A small cap closes the middle of each wheel on a robotic mower and hides the wheel's screw. It should look like bright metal. Heights are in mm outward from the middle of the tyre.

- Socket in the rim: Ø32.4, with a seat at 23 between Ø30.4 and the socket's wall. It widens to Ø32.8 at the rim's face, which is at 27.
- Below it, a web lies from 5 to 8 with two opposite slots, 8 wide, from radius 11.3 to 14.5. The cap may hook behind the web.
- Wheel screw and washer: Ø17 up to 11, Ø10.5 up to 14.3.
- The tyre's side is at 28. The cap may stand out by 6 at most.
- It must stay on through knocks and rain, yet come off with a screwdriver and go back on, since the wheel is removed for cleaning.
- Needed: 80,000 a year.

ABS is the plastic that takes bright plating best, so the cap is moulded in it and plated, with the hooks masked to keep them supple.

The visible part is a dome of Ø32 with a wall of about 1.8 mm. It rises 9 mm from its seat and so stands 4 mm outside the tyre.

Two legs run down to the web, clear of the washer. They join the dome's skirt at its lower edge, which leaves them about 18 mm to bend over. Each barb passes the slot's edge by 0.7 mm. With a leg 2 mm thick at its root, the strain is 1.5 × 2 × 0.7 / 18² = 0.65%, well below what ABS stands, so the cap can be refitted many times.

The barbs are ramped on both sides: the lower ramp lets the cap push in, the upper one lets it be prised out. Two slides in the mould free them.

The ramps alone don't let the cap be prised out, though: its skirt sits 4 mm deep in the socket with a gap of only 0.2 to 0.5 mm, and on a plain skirt a screwdriver would find nothing to lift. So the cap has a notch 7 mm wide and 3 mm deep, cut from the outside through the skirt and the dome's edge at their full height, midway between the legs. The blade reaches through it under the dome and levers on the rim's face. The notch lies along the mould's opening and needs no slide.

CAD program (CadQuery, mm):

```python
"""Hub cap."""

import cadquery as cq

WALL = 3
DRAFT = 1
RIM_PARTING = 8
CAP_D, CAP_SEAT, CAP_LEG_R, CAP_HOOK_Z, CAP_BARB, CAP_RAMP = 32, 23, 15, RIM_PARTING - WALL, 0.8, 0.35
CAP_NOTCH_W, CAP_NOTCH_DEPTH = 7, 3


def dome_radius(x, rise):
    """The radius of an arc that is level on the axis and falls by the rise at x."""
    return (x**2 + rise**2) / (2 * rise)


r, back, hook = CAP_D / 2, CAP_LEG_R - 0.6, CAP_HOOK_Z
cap = (
    cq.Workplane("XZ")
    .moveTo(r - 1.8, CAP_SEAT + 3)
    .lineTo(r - 1.7, CAP_SEAT)
    .lineTo(r, CAP_SEAT)
    .lineTo(r - 0.1, CAP_SEAT + 4)
    .radiusArc((0, CAP_SEAT + 9), -dome_radius(r - 0.1, 5))
    .lineTo(0, CAP_SEAT + 7.2)
    .radiusArc((r - 1.8, CAP_SEAT + 3), dome_radius(r - 1.8, 4.2))
    .close()
    .revolve(360, (0, 0, 0), (0, 1, 0))
)

leg = (
    cq.Workplane("XZ")
    .polyline([(12.4, CAP_SEAT + 4.5), (13, hook - 3.5), (14.1, hook - 3.5), (back + CAP_BARB, hook - 1), (back + CAP_BARB, hook - CAP_RAMP), (back, hook),
               (back, CAP_SEAT + 4.2)])  # its barb is ramped both ways, so that the cap can be prised off
    .close()
    .extrude(4, both=True)
)
leg = leg.intersect(
    cq.Workplane("YX", origin=(0, 0, CAP_SEAT + 5)).rect(6.6, 40).extrude(CAP_SEAT + 5, taper=DRAFT)
)
cap = cap.union(leg).union(leg.rotate((0, 0, 0), (0, 0, 1), 180))

# a screwdriver reaches under the dome here
notch = (
    cq.Workplane("XY", origin=(0, r, CAP_SEAT - 1))
    .rect(CAP_NOTCH_W, 2 * CAP_NOTCH_DEPTH)
    .extrude(10, taper=DRAFT)
)
result = cap.cut(notch)
```
